An upright steel trough holds a cable chain on a moving carriage. A pair of braces, one on each side, must carry it over the chain's end bracket.

Datum: top of the foot plate, and the trough's inner back face (x = 0); mm.
- Trough: 76 wide outside, 3 mm steel, lower end at height 90. Near that end its sides run from x −43 to 0.
- End bracket: x −52 to 4, 83 high, wider than the trough.
- Foot plate: 10 mm steel, x −199 to −56.
- Trough and chain weigh about 8.5 kg, centred at height 765. A buffer stop gives them 37 m/s² along x or across it.
- The joints are permanent.

The yearly need is 60, for indoor use.

The bracket blocks the direct way down, so the brace stands beside it and reaches over. I cut it from 5 mm S235 as a flat profile. It needs no bend, and both ends can be fillet-welded.

Its sole runs 87 mm along the foot and stops 11 mm short of the bracket. The head starts at height 90, which clears the bracket by 7 mm. It rises to 220 mm, where it is 50 mm wide, so it overlaps the trough's side for 130 mm of height.

The weakest section along x is at height 90, where the sloping back leaves 53 mm. Each brace takes half of 8.5 × 37 × 0.675 = 212 N m, which gives 45 MPa. A 10 mm radius eases the inner corner there.

A stop across x is the harder case. The same 212 N m then pulls one brace and pushes the other, 81 mm apart, with 2.6 kN each. This force acts at the trough's side, 63 mm beyond the middle of that section, which gives 70 MPa in bending and 10 MPa in pull or push. Half the side force, 157 N over 90 mm of height, bends the 5 mm plate sideways by up to 64 MPa. Together that is about 144 MPa, and S235 yields at 235 MPa.

The brace is painted with the trough and foot after welding.

The model, in CadQuery:

```python
"""Guide brace. Its sole stands on the foot; its head reaches over the chain's end bracket and laps the trough's side.
Drawn flat: y is the height above the foot, and x = 0 is the sole's far end, at x = -150 from the brief's datum."""

import cadquery as cq

RIB_LAND = 12
Z_TROUGH_RISE = 90
BRACE_L, BRACE_W, BRACE_T = 140, 220, 5
BRACE_SOLE = 87
BRACE_HEAD = 50
BRACE_R = 10

brace = (
    cq.Workplane("XY")
    .polyline([
        (0, 0),
        (BRACE_SOLE, 0),
        (BRACE_SOLE, Z_TROUGH_RISE),
        (BRACE_L, Z_TROUGH_RISE),
        (BRACE_L, BRACE_W),
        (BRACE_L - BRACE_HEAD, BRACE_W),
        (0, RIB_LAND),
    ])
    .close()
    .extrude(BRACE_T / 2, both=True)
    .edges("|Z")
    .edges(cq.selectors.NearestToPointSelector((BRACE_SOLE, Z_TROUGH_RISE, 0)))
    .fillet(BRACE_R)
)

result = brace
```
